This piece houses the tilt motor of a small marine camera head, with the bearing that locates the head sideways. All positions are outward from the pan axis, along the tilt axis.

It plugs into a 42 mm bore in the yoke's cheek, 59 to 64.6 mm, and is held on the cheek's face by three M2 on a 24.4 mm radius (90°, 210°, 330°) and a 2.5 mm pin at 30°, which goes on through to the head. Two O-rings in the cheek keep water from the lead's way: one in the bore, at 59.4 to 60.7 mm, and one in the face, under this piece's flange. The head's end, at 58.5 mm, has a recess 43 mm across down to 54.8, then 32.2 mm across. The shaft's flange ends at 48 mm; its seal land is 18 mm, and its 15 mm bearing seat starts at 51.8.

Fit a seal of 18 × 24 × 2.5, a bearing of 15 × 24 × 5 and a stator 38 mm across, whose stack must lie from 58.7 to 67.7 mm. Peak torque is 0.31 N m. The stator's lead leaves downward at 61.2 to 63.2 mm. A dome with a 44 mm bore, 66 to 68.9 mm, closes the end against salt water. Build rate: 100 a year.

The rotor runs inside a stator that this piece holds, on a bearing it also holds. Turning both seats in one piece of 6061-T6 keeps the air gap even.

The can is 41.9 mm across and reaches into the head's recess, to 55.3 mm, because stator and bearing together are longer than the cheek is thick. A 29 mm nose goes on to 48.5 mm for the seal.

The bearing's seat is 24.03 mm, with room for retaining compound, since this bearing locates the head. The stator rests on a shoulder at 58.7 mm and is bonded in a 38.1 mm bore. Peak torque shears that bond with 16 N over the 1,010 mm² that port and groove leave, about 0.016 MPa.

The lead leaves at the stator's outer end, but the exit lies further in. A groove beside the stator brings it back to a port in the underside, so it never leaves the yoke. It leaves 1 mm of wall under the dome's O-ring groove.

The part in build123d (millimetres):

```python
"""Motor carrier. A can for the stator, whose lead runs back along a groove beside it to the port, and so never leaves the yoke.
Origin on the tilt axis, in the flange's outer face, 66 mm from the pan axis; Z points outward and Y up"""

import math
from build123d import *

LEAD = 0.4  # lead-in chamfer
SHORT_LEAD = (0.6, 30)
ANODISE = 0.025  # half of it grows outward
FIT = 0.03  # a side, round a spigot that pilots, as coated
PLAY = FIT + ANODISE
PIN = 2.5
RING_FREE = 0.03
BOND = 0.05  # the stator's glue line, a side
GROOVE = {1: (1.3, 0.78), 1.2: (1.6, 0.95), 1.5: (2, 1.15)}  # cord: groove width, gland depth
CLEARANCE = {1.6: 1.8, 2: 2.4, 2.5: 2.9, 3: 3.4}
SUNK_HEAD = 2.24  # ISO 10642 head over thread diameter
CHEEK_OUT = 66
BOSS_R = 27
BOSS_OUT = 64.6
CHEEK_BORE_R = 21
CARRIER_SCREW_R, CARRIER_SCREW_ANGLES, PIN_ANGLE = 24.4, (90, 210, 330), 30
CRESCENT_R = 17
CRESCENT_S = 61.2
DOME_BORE_R = 22
TILT_SEAL = (18, 24, 2.5)
TILT_BEARING = (15, 24, 5)
NOSE_R, NOSE_SHOULDER_R, NOSE_SHOULDER, SPIGOT_END = 14.5, 10.2, 0.8, 68.6
TILT_STATOR = (24, 38, 12.6)
TILT_STACK = 9
TILT_STATOR_S = 56.9
CAN_S = 55.3
TRUNNION_T = 2.5
DRIVE_S = 45.5
PORT_W, PORT_DROP, STATOR_GROOVE, STATOR_GROOVE_R = 3, 33, (6, 3.2), 20.2  # the leads' way through a carrier's rim
TILT_STACK_S = TILT_STATOR_S + (TILT_STATOR[2] - TILT_STACK) / 2
UP = (Align.CENTER, Align.CENTER, Align.MIN)
DOWN = (Align.CENTER, Align.CENTER, Align.MAX)


def polar(radius, angles):
    return [(radius * math.cos(math.radians(a)), radius * math.sin(math.radians(a))) for a in angles]


def rise(length, angle):
    """How far a lead-in's cone stands off its cylinder at the mouth."""
    return length * math.tan(math.radians(angle))


def section(points, datum=0):
    """A half section to revolve about Z. A point is (radius, height), with a chamfer or, if negative, a round."""
    with BuildSketch(Plane.XZ) as half:
        Polygon(*[(r, z - datum) for r, z, *_ in points], align=None)
        for r, z, *edge in points:
            if edge:
                corner = half.vertices().sort_by_distance((r, z - datum, 0))[0]
                chamfer(corner, edge[0]) if edge[0] > 0 else fillet(corner, -edge[0])
    return half.sketch


def gland(bore_r, z, cord):
    """The points of an O-ring groove that starts at z, in a spigot for that bore."""
    width, depth = GROOVE[cord]
    return [(bore_r - PLAY, z), (bore_r - depth, z), (bore_r - depth, z + width), (bore_r - PLAY, z + width)]


def bore(d, depth):
    Cylinder(d / 2, depth, align=DOWN, mode=Mode.SUBTRACT)


def countersunk(d, depth):
    bore(CLEARANCE[d], depth)
    Cone(0, SUNK_HEAD * d / 2, SUNK_HEAD * d / 2, align=DOWN, mode=Mode.SUBTRACT)


def carrier(trunnion_s, body_s, room_r, seat, inside):
    """The nose with seal and bearing, the lead's port, the flange, and the dome's spigot"""
    nose, body, spigot = trunnion_s + TRUNNION_T + 0.5, CHEEK_BORE_R - PLAY, DOME_BORE_R - PLAY
    shoulder = nose + TILT_SEAL[2]
    with BuildPart() as part:
        revolve(section([(TILT_SEAL[1] / 2, nose, 0.3), (NOSE_R, nose, LEAD), (NOSE_R, body_s), (body - rise(*SHORT_LEAD), body_s),
                         (body, body_s + SHORT_LEAD[0]), (body, BOSS_OUT), (BOSS_R - 0.1, BOSS_OUT, 0.2), (BOSS_R - 0.1, CHEEK_OUT),
                         (spigot, CHEEK_OUT), *gland(DOME_BORE_R, CHEEK_OUT + 0.5, 1), (spigot, SPIGOT_END, 0.3), (room_r, SPIGOT_END, 0.3),
                         *inside, (seat, shoulder + NOSE_SHOULDER), (NOSE_SHOULDER_R, shoulder + NOSE_SHOULDER),
                         (NOSE_SHOULDER_R, shoulder), (TILT_SEAL[1] / 2, shoulder)], CHEEK_OUT), Axis.Z)
        with Locations((0, -PORT_DROP, CRESCENT_S - CHEEK_OUT)):
            Cylinder(CRESCENT_R, PORT_W, align=UP, mode=Mode.SUBTRACT)
        with Locations(*polar(CARRIER_SCREW_R, CARRIER_SCREW_ANGLES)):
            countersunk(2, CHEEK_OUT - BOSS_OUT)
        with Locations(*polar(CARRIER_SCREW_R, [PIN_ANGLE])):
            bore(PIN + 0.05, CHEEK_OUT - BOSS_OUT)
    return part.part


def stator_groove():
    with BuildSketch() as groove:
        with Locations((0, STATOR_GROOVE[1] / 2 - STATOR_GROOVE_R)):
            SlotOverall(*STATOR_GROOVE)
    return groove.sketch


stator, floor = TILT_STATOR[1] / 2 + BOND, TILT_STATOR_S - 0.5
seat = (TILT_BEARING[1] + RING_FREE) / 2  # this bearing is bonded, and locates the head
with BuildPart() as part:
    add(carrier(DRIVE_S, CAN_S, stator, seat, [(stator, TILT_STACK_S), (stator - 1, TILT_STACK_S), (stator - 1, floor), (seat, floor, LEAD)]))
    extrude(Pos(0, 0, CRESCENT_S - CHEEK_OUT) * stator_groove(), SPIGOT_END - CRESCENT_S, dir=(0, 0, 1), mode=Mode.SUBTRACT)

result = part.part
```
